A 200 W servo motor hangs its shaft down through this plate and drives a belt toward the front, +x. From the motor's axis, four posts with M4 threads stand at (±20, ±43). The motor has a 60 mm square flange, a 50 mm pilot 3 mm high and M5 screws on a 70 mm circle at 45°. To tension the belt, it has to shift by about 3 mm in all along x. A holding brake of 0.6 N m hangs under the plate on two M4 screws at (28.5, ±13). Belt pull stays below 150 N. It is for indoor use, and 400 are needed each year.

One flat plate does it all: 68 by 99 mm, laser-cut from 5 mm S235 steel and zinc plated. Steel lets me tap the motor's M5 threads straight into the plate, with six turns each, and keeps it thin. The brake's two M4 threads are tapped in the same way, so no nuts are needed under the motor.

The belt is tensioned by sliding the whole plate. Each of the four post holes is a slot, 4.5 mm wide with 3 mm of travel along x. Four M4 screws clamped at 3 kN hold 4 × 3,000 × 0.15 = 1,800 N by friction, against a belt pull of 150 N.

The pilot's hole is 50.3 mm: the belt sets the motor's position, so a close fit would gain nothing. About 4 mm of steel remains between that hole and the brake's threads.

The part in CadQuery (millimetres):

```python
"""Lift motor plate."""

import cadquery as cq

CLEAR = {3: 3.4, 4: 4.5, 5: 5.5, 6: 6.6, 8: 9}

SERVO_PILOT = 50
SERVO_PCD = 70
SERVO_SCREW = 5
BRAKE_HANGERS = [(28.5, 13), (28.5, -13)]
PLATE_T = 5
SLOT_L = 3
LIFT_PLATE, LIFT_SLOTS = (68, 99), (40, 86)

lift = (
    cq.Workplane("XY")
    .rect(*LIFT_PLATE)
    .extrude(PLATE_T)
    .edges("|Z")
    .fillet(5)
    .faces(">Z")
    .workplane(origin=(0, 0, 0))
    .hole(SERVO_PILOT + 0.3)
    .polarArray(SERVO_PCD / 2, 45, 360, 4)
    .hole(SERVO_SCREW)
    .pushPoints(BRAKE_HANGERS)
    .hole(4)
    # They let a belt be tensioned.
    .rarray(*LIFT_SLOTS, 2, 2)
    .slot2D(SLOT_L + CLEAR[4], CLEAR[4])
    .cutThruAll()
)

result = lift
```
